Inside a toy's foot gearbox, an intermediate gear takes the drive from a 10-tooth acetal pinion, 11.75 mm away, to a 26-tooth acetal gear, 15.75 mm away, both of module 0.5 with 20° teeth and a profile shift of +0.3. It turns freely at about 130 rpm on a fixed 2 mm steel pin, in grease, between a floor and a lid 2.4 mm apart, and a twin turns on an axis 22 mm from its own. If one wheel jams, its teeth carry about 6 N; the yearly need is 800,000.

The centre distances settle the tooth count: 2 × 11.75 / 0.5 − 10 = 37, and the second mesh agrees. Both mates are shifted by +0.3, so this gear takes −0.3 and the standard distances hold. Its tips reach 19.2 mm across, which leaves 2.8 mm to the twin.

PA6 is chosen because both mates are acetal, and unlike plastics wear less on each other than like ones. The face is 2 mm wide. With a form factor of about 0.35, the tooth stress is 6 / (2 × 0.5 × 0.35) = 17 MPa, well within nylon. That width also leaves 0.4 mm of end play in the gap.

The bore is 2.15 mm, free on the pin. The gear is injection moulded through three pin gates spaced evenly round the bore, which fill it evenly and keep it round. They sit in dimples 0.4 mm deep, so that what remains of each gate stays below the face and cannot rub on the lid.

The model, in build123d:

```python
"""Idler."""

import math
from build123d import *

RIB_DRAFT = 0.7
LEAD = 0.3                                   # lead-in chamfer
MODULE, SHIFT, BACKLASH = 0.5, 0.3, 0.06
PINION_TEETH = 10
IDLER_TEETH = 37
GEAR_W = 2
PIN_D = 2
GEAR_BORE = PIN_D + 0.15
GATE_R, GATE_D, DIMPLE = 3.3, 0.7, 0.4       # three pin gates on a gear's face, each sunk in a dimple
LAYER = [6.3, 8.5, 10.7]


def tan(degrees):
    return math.tan(math.radians(degrees))


def polar(radius, degrees):
    return radius * math.cos(math.radians(degrees)), radius * math.sin(math.radians(degrees))


def frame(a, b, h, origin=(0, 0, 0)):
    """Places a point of a moulding: a and b run along its parting, h is the way its cavity leaves."""
    return lambda u, v, w=0: Vector(origin) + Vector(a) * u + Vector(b) * v + Vector(h) * w


X, Y, Z = Vector(1, 0, 0), Vector(0, 1, 0), Vector(0, 0, 1)
FLAT = {s: frame(X, Y, Z * s) for s in (1, -1)}


def peg(at, a, b, h0, h1, d, draft=RIB_DRAFT):
    """A round boss or hole, d across at h0 and narrowing toward h1."""
    place = Plane(at(a, b, h0), z_dir=at(a, b, h1) - at(a, b, h0))
    place = Plane(place.origin, x_dir=place.x_dir * 0.8 + place.y_dir * 0.6, z_dir=place.z_dir)
    if not draft:
        return Solid.make_cylinder(d / 2, abs(h1 - h0), place)
    return Solid.make_cone(d / 2, d / 2 - abs(h1 - h0) * tan(draft), abs(h1 - h0), place)


def mouth(at, a, b, h, d, inward=1):
    """The cutter for the lead-in of a hole that opens at h."""
    return peg(at, a, b, h - LEAD * inward, h + (LEAD + 0.1) * inward, d + 4 * LEAD, 45)


def involute(teeth, shift):
    """The face of a spur gear with 20 degree teeth, the first of them on +x."""
    pitch = MODULE * teeth / 2
    base, tip, root = pitch * math.cos(math.radians(20)), pitch + MODULE * (min(shift, 0.2) + 1), pitch + MODULE * (shift - 1.25)
    roll = lambda r: math.tan(math.acos(min(base / r, 1))) - math.acos(min(base / r, 1))
    half = lambda r: math.degrees((MODULE * (math.pi / 2 + 2 * shift * tan(20)) - BACKLASH) / (2 * pitch) + roll(pitch) - roll(r))
    foot, edges = max(base, root), []
    for turn in (360 * k / teeth for k in range(teeth)):
        spot = lambda r, way, ahead=0: polar(r, turn + ahead + way * half(r))
        for way in (-1, 1):
            edges.append(Edge.make_three_point_arc(spot(foot, way), spot((foot + tip) / 2, way), spot(tip, way)))
            edges += [Edge.make_line(spot(root, way), spot(foot, way))] if foot > root else []
        edges += [Edge.make_line(spot(tip, -1), spot(tip, 1)), Edge.make_line(spot(root, 1), spot(root, -1, 360 / teeth))]
    return Face(Wire(edges))


def gear_face(pinion=0):
    """The frame on the face that is gated: the one without a pinion."""
    return FLAT[-1] if pinion > 0 else frame(X, Y, Z, (0, 0, GEAR_W))


def gates():
    return [polar(GATE_R, turn) for turn in (0, 120, 240)]


teeth = IDLER_TEETH
shift = -SHIFT
bore = GEAR_BORE
pinion = 0
relief = 0.0

at = gear_face(pinion)
with BuildPart() as gear:
    with BuildSketch(Plane.XY.offset(relief)):
        add(involute(teeth, shift))
    extrude(amount=GEAR_W - relief)
    if pinion:
        with BuildSketch(Plane.XY.offset(GEAR_W if pinion > 0 else relief)):
            add(involute(PINION_TEETH, SHIFT))
        extrude(amount=pinion * (LAYER[1] - LAYER[0] + relief))
    Hole(bore / 2)
    if bore < PIN_D:
        add(mouth(FLAT[1], 0, 0, -0.1, bore), mode=Mode.SUBTRACT)
    add([peg(at, *p, 0.1, -DIMPLE, 2.3, 15) for p in gates()], mode=Mode.SUBTRACT)
    add([peg(at, *p, -DIMPLE, -0.1, GATE_D, 0) for p in gates()])  # what stays of each gate

result = gear.part
```
